A small servo hangs upside down in our robot car's turning head, and its cross-shaped horn must stand still on the car's deck. Please design the piece between horn and deck. The pan axis is the origin, x across the car, y along it.

From the deck, four building-block axles of 4.8 mm stand up 6.4 mm at x = ±8, y = ±12. Bushes 4 mm tall are pressed on them from above and need at least 3 mm of axle. The horn lies on your piece; its screw holes are at x = ±7.5 and at y = ±10, for 1.2 mm screws from below. The deck has openings under their heads. An M2 screw with a 4 mm head also comes up the axis, into the servo.

The servo stalls at 0.15 N m. There is room for 50 mm in x and 35 in y. 5,000 a year, used indoors.

The piece is flat and only 5,000 are needed, so it is cut by laser from 3 mm black acrylic, with no mould to pay for. The thickness follows from the axles: 6.4 - 3 leaves 3.4 mm for the bushes, above the 3 they need.

The plate is 26 x 34 mm. Its corners have a 5 mm radius centred on the axle holes, so an even 2.45 mm of acrylic surrounds each hole there. Those holes are 5.1 mm, to slip over 4.8 mm axles without wedging the brittle sheet apart. At stall each axle takes 150 / 14.4 / 4 = 2.6 N.

The centre hole is 5 mm and lets the M2 screw's head through to the horn. The four horn screws pass through 1.3 mm holes and bite into the horn, not the acrylic. Holes that fine are drilled in a jig after cutting.

The part in build123d (millimetres):

```python
"""Head base."""

from build123d import *

BRICK_PITCH = 8
ACRYLIC_T = 3
PEGS = [(x * BRICK_PITCH, y * 1.5 * BRICK_PITCH) for x in (1, -1) for y in (-1, 1)]
BASE_W, BASE_L, BASE_R, BASE_HOLE, BASE_CENTRE_HOLE = 26, 34, 5, 5.1, 5
HORN_SCREWS = [(7.5, 0), (-7.5, 0), (0, 10), (0, -10)]
HORN_CLEAR = 1.3

with BuildPart() as base:
    with BuildSketch():
        RectangleRounded(BASE_W, BASE_L, BASE_R)
        Circle(BASE_CENTRE_HOLE / 2, mode=Mode.SUBTRACT)
        with Locations(*PEGS):
            Circle(BASE_HOLE / 2, mode=Mode.SUBTRACT)
        with Locations(*HORN_SCREWS):
            Circle(HORN_CLEAR / 2, mode=Mode.SUBTRACT)
    extrude(amount=ACRYLIC_T)

result = base.part
```
